A printer's bed carriage is a folded steel sheet whose two end flanges stand 187 mm apart inside, give or take half a millimetre after bending and coating. Two 8 mm hardened rods, 176 mm long, run between the flanges, and this part joins one rod end to one flange. Each flange is 1.5 mm thick and has a 4.5 mm hole on the rod's axis, 12 mm below the underside of the carriage's top; the bend between them has 1.5 mm inside radius. The deck passes 13.5 mm below the axis. The rods slide through fixed bushings 45 mm long and must keep at least 115 mm of travel. At the end of travel one joint may take the whole 47 N of the drive. It must not strain the rods lengthwise. With four in each machine, 200 are needed a year.

The distance between flanges varies, so the block must slide on the rod until it meets its flange, and only then be locked. It is milled from 6061 aluminium, which holds a close bore and short threads.

The block is 11 mm thick. Two of them leave 187 - 22 - 45 = 120 mm of travel. A blind seat of 8.02 mm runs 6 mm deep from the front, with a 0.4 mm lead-in. The remaining 5 mm is tapped M4 on the same axis, so the flange screw pulls in line with the rod. Nominally the rod stops 0.5 mm short of the seat's floor at each end, and that is the room for adjustment.

An M3 set screw enters from below at the middle of the seat, through 4 mm of thread, and stays reachable under the carriage.

The block is 18 mm wide and reaches 10 mm above the axis, ending below the start of the flange's bend. It reaches 8 mm down, leaving 5.5 mm over the deck. The lower corners are chamfered 3 mm.

The model, in build123d:

```python
"""Rod end block. Its back on y = 0, against the carriage's flange; the rod's seat is blind."""

import math
from build123d import *

SLIP, LEAD_IN = 0.02, 0.4                # play of a rod in a reamed hole
Y_ROD_D = 8
END_W, END_T, END_LOW, END_HIGH, END_CHAMFER, END_SEAT = 18, 11, 8, 10, 3, 6
CUT = Mode.SUBTRACT
WAYS = {"x": (1, 0, 0), "y": (0, 1, 0), "z": (0, 0, 1)}


def prism(sketch, span, axis="z", mode=Mode.ADD):
    """Extrudes a sketch over a span of an axis; the sketch is drawn in the other two coordinates."""
    plane = {"x": Plane.YZ.offset(span[0]), "y": Plane.XZ.offset(-span[0]), "z": Plane.XY.offset(span[0])}[axis]
    extrude(plane * sketch, span[1] - span[0], dir=WAYS[axis], mode=mode)


def outline(points, span, axis="z", mode=Mode.ADD, r=0):
    with BuildSketch() as s:
        Polygon(*points, align=None)
        if r:
            fillet(s.vertices(), r)
    prism(s.sketch, span, axis, mode)


def bosses(d, points, span, axis="z", mode=Mode.ADD):
    with BuildSketch() as s:
        with Locations(*points):
            Circle(d / 2)
    prism(s.sketch, span, axis, mode)


def holes(d, points, span, axis="z"):
    bosses(d, points, span, axis, CUT)


def turned(profile, at=(0, 0), axis="z", mode=Mode.ADD):
    """Revolves a profile of (radius, place along the axis) about a line through at."""
    origin = {"x": (0, *at), "y": (at[0], 0, at[1]), "z": (*at, 0)}[axis]
    radial = Vector(WAYS["y" if axis == "x" else "x"])
    with BuildSketch(Plane(origin, x_dir=radial, z_dir=radial.cross(Vector(WAYS[axis])))) as s:
        Polygon(*profile, align=None)
    revolve(s.sketch, Axis(origin, WAYS[axis]), mode=mode)


def seat(d, at, mouth, floor, axis="z"):
    """A bore from mouth to floor, with a lead-in chamfer."""
    step = math.copysign(LEAD_IN, floor - mouth)
    turned([(0, mouth), (d / 2 + LEAD_IN, mouth), (d / 2, mouth + step), (d / 2, floor), (0, floor)], at, axis, CUT)


def end_block_outline():
    w, c = END_W / 2, END_CHAMFER
    return [(-w, END_HIGH), (w, END_HIGH), (w, c - END_LOW), (w - c, -END_LOW), (c - w, -END_LOW), (-w, c - END_LOW)]


with BuildPart() as p:
    outline(end_block_outline(), (0, END_T), "y")
    seat(Y_ROD_D + SLIP, (0, 0), END_T, END_T - END_SEAT, "y")
    holes(4, [(0, 0)], (0, END_T), "y")
    holes(3, [(0, END_T - END_SEAT / 2)], (-END_LOW, 0))

result = p.part
```
